Three leads leave the inner end of a drone's arm: two of 4 mm diameter and one of 2.5 mm. This part holds them there, so that vibration doesn't chafe them on the tube's edge or pull at their plugs. The tube is eight-sided, 30 mm across flats outside and 24 mm inside, with a square-cut end. The jaws that clamp it lie close round its outside and reach 2 mm past this end, so nothing may stand out beyond its outline there. The plugs are already on the leads and are too big to thread through a close-fitting hole. The part goes in by hand as the last step on the arm, and must come out again when a drive is changed. The place is under a cover but damp and dusty. 6,000 are needed a year.

A soft plug can hold both tube and leads by its own squeeze, so I press it in EPDM, which stands damp and ageing. Its body is eight-sided and 24.6 mm across flats at the flange, 0.6 mm over the bore. It tapers slightly, then drops to 22.8 mm at the tip, so that it starts by hand. It goes 7 mm deep. A 1.5 mm flange, 28 mm across, stops it on the tube's end and stays inside the tube's outline.

The holes are 3.6, 3.6 and 2.1 mm, each 0.4 mm under its lead. From every hole a 1.5 mm slit runs out to the rim, and the leads slip in sideways with their plugs on. The slits stay partly open, so this is a grip and no seal.

The model, in build123d:

```python
"""Root grip. Put on round an arm's leads by its slits, and pushed into the tube up to its flange."""

import math
from build123d import *

TUBE_D = 30
INNER_WALL = 3
GRIP_L, GRIP_FLANGE, GRIP_SLIT = 7, 1.5, 1.5
ARM_LEADS = (4, 4, 2.5)  # plus, minus and signal
GRIP_PINCH, GRIP_TIGHT = 0.4, 0.6  # on the leads, and in the tube
GRIP_HOLES = [(5, -3), (-5, -3), (0, 6)], [(5.2, -8), (-5.2, -8), (0, -8)]  # this grip's holes; the second set is for another plug, at the arm's outer end, and isn't used here


def tan(degrees):
    return math.tan(math.radians(degrees))


def polar(r, degrees):
    return r * math.cos(math.radians(degrees)), r * math.sin(math.radians(degrees))


def inset(points, by):
    """An anticlockwise outline with every side moved inward."""
    moved = []
    for a, b, c in zip(points[-1:] + points[:-1], points, points[1:] + points[:1]):
        n, m = (Vector(p[1] - q[1], q[0] - p[0]).normalized() for p, q in ((a, b), (b, c)))
        shift = (n + m) * (by / (1 + n.dot(m)))
        moved.append((b[0] + shift.X, b[1] + shift.Y))
    return moved


def tiers(points, levels, radius=0):
    """A solid through (height, inset) levels of one anticlockwise outline."""
    return Solid.make_loft([(Pos(0, 0, z) * face_of(inset(points, by), radius)).outer_wire() for z, by in levels], ruled=True)


def octagon(across_flats):
    return [polar(across_flats / 2 / math.cos(math.pi / 8), 22.5 + 45 * k) for k in range(8)]


def face_of(points, radius=0):
    """A flat outline, with rounded corners."""
    face = Face(Wire.make_polygon(points))
    face = face if face.normal_at().Z > 0 else Face(Wire.make_polygon(points[::-1]))
    return face.fillet_2d(radius, face.vertices()) if radius else face


def spun(profile, axis=Axis.Z, angle=360):
    """A (radius, height) profile turned about z, or about x."""
    return Solid.revolve(Face(Wire.make_polygon([(r, 0, h) if axis == Axis.Z else (h, 0, r) for r, h in profile])), angle, axis)


def peg(at, d, z0, z1, draft=0.0):
    """An upright pin, of diameter d at z0, that narrows toward z1."""
    d1 = d - 2 * abs(z1 - z0) * tan(draft)
    return Pos(*at) * spun([(0, z0), (d / 2, z0), (d1 / 2, z1), (0, z1)])


def block(x0, x1, y0, y1, z0, z1, radius=0):
    return Solid.extrude(Pos(0, 0, z0) * face_of([(x0, y0), (x1, y0), (x1, y1), (x0, y1)], radius), (0, 0, z1 - z0))


with BuildPart() as plug:
    add(tiers(octagon(TUBE_D - 2 * INNER_WALL + GRIP_TIGHT), [(0, 0), (GRIP_L - 2, 0.1), (GRIP_L, 0.9)], 1))
    add(tiers(octagon(TUBE_D - 2), [(-GRIP_FLANGE, 0), (0, 0)], 1))
    for place, d in zip(GRIP_HOLES[0], ARM_LEADS):
        add(peg(place, d - GRIP_PINCH, -GRIP_FLANGE, GRIP_L), mode=Mode.SUBTRACT)
        add(Pos(place) * Rot(0, 0, math.degrees(math.atan2(place[1], place[0])))
            * block(0, TUBE_D / 2, -GRIP_SLIT / 2, GRIP_SLIT / 2, -GRIP_FLANGE, GRIP_L), mode=Mode.SUBTRACT)

result = plug.part
```
